On top of a robot's forearm, cables and air for the gripper come out through one plate, just under the cover's roof. Coordinates are from the elbow axis, x forward.

It rests on two bracket arms, each 14 mm wide, with M4 screws from below at x 3 and 31, y ±35. The cover lies on its upper face and is held by M4 screws from above at x 86, y ±27 and x −35, y ±22.

It carries:
- an M32 conduit gland with locknut at (−10, 0);
- a 16 mm socket at (42, −11), with four M2.5 screws on a 20 mm square;
- M12 air fittings with nuts at (26, 13), (45, 13) and (64, 13).

The cover's inside leaves a radius of 49 mm round the elbow axis and a half width of 47 mm further forward. The gland passes on the pull of a moving conduit, and people push plugs in. We build 600 a year, for dry halls.

Eight M4 screws and four M2.5 end in this plate, most of them where no hand can hold a nut. So it has to be thick enough to tap: 5 mm gives M4 seven turns. It also stiffens the front, which overhangs the arms and takes the push on the plugs.

A flat outline with holes is laser work. It is cut from 5052 sheet, tapped and tumbled, and left unpainted. Only the four core holes for M2.5, 2.05 mm wide, are too narrow to cut cleanly in 5 mm sheet: the laser marks their centres, and they are drilled. Holes for the gland, the socket and the air fittings are 0.3 mm over their threads or bodies.

The rear part is 84 mm wide, to lie over both bracket arms, and its rear corners are rounded to 34 mm so that they stay within 48 mm of the elbow axis, inside the cover. From x 44 it narrows to 66 mm and runs on to x 93, far enough to take the cover's front screws.

The model, in build123d:

```python
"""User plate."""

from collections import namedtuple
from build123d import *

GLAND_THREAD = 32
Socket = namedtuple("Socket", "flange holes screw body thread front back")
USER_SOCKET = Socket(26, 20, 2.5, 16, 18, 11, 12)
AIR_THREAD = 12
TOP_SCREWS = [(86, -27), (86, 27), (-35, -22), (-35, 22)]
TOP_GLAND_X, TOP_USER, TOP_AIR = -10, (42, -11), [(26, 13), (45, 13), (64, 13)]
PLATE_T, PLATE_R, PLATE_W, PLATE_NECK_W, PLATE_FRONT = 5, 45, 84, 66, 93
BRACKET_X = 44
BRACKET_ARM_W = 14
BRACKET_GAP = 56
BRACKET_ARM_XS = (3, 31)
BRACKET_ARM_SCREWS = [(x, side * (BRACKET_GAP + BRACKET_ARM_W) / 2) for x in BRACKET_ARM_XS for side in (-1, 1)]


def socket_holes(socket, centre=(0, 0)):
    return [(centre[0] + x * socket.holes / 2, centre[1] + y * socket.holes / 2) for x in (-1, 1) for y in (-1, 1)]


PLATE_HOLES = [((TOP_GLAND_X, 0), GLAND_THREAD + 0.3), (TOP_USER, USER_SOCKET.body + 0.3)] + [(p, AIR_THREAD + 0.3) for p in TOP_AIR]
PLATE_THREADS = [(p, 4) for p in TOP_SCREWS + BRACKET_ARM_SCREWS] + [(p, USER_SOCKET.screw) for p in socket_holes(USER_SOCKET, TOP_USER)]

with BuildPart() as plate:
    with BuildSketch() as plan:
        with Locations((-PLATE_R, 0)):
            Rectangle(PLATE_R + BRACKET_X, PLATE_W, align=(Align.MIN, Align.CENTER))
        fillet(plan.vertices().group_by(Axis.X)[0], PLATE_W / 2 - 8)
        Rectangle(PLATE_FRONT, PLATE_NECK_W, align=(Align.MIN, Align.CENTER))
        fillet([v for v in plan.vertices() if v.X > 0], 3)
        for centre, d in PLATE_HOLES + PLATE_THREADS:
            with Locations(centre):
                Circle(d / 2, mode=Mode.SUBTRACT)
    extrude(amount=PLATE_T)

result = plate.part
```
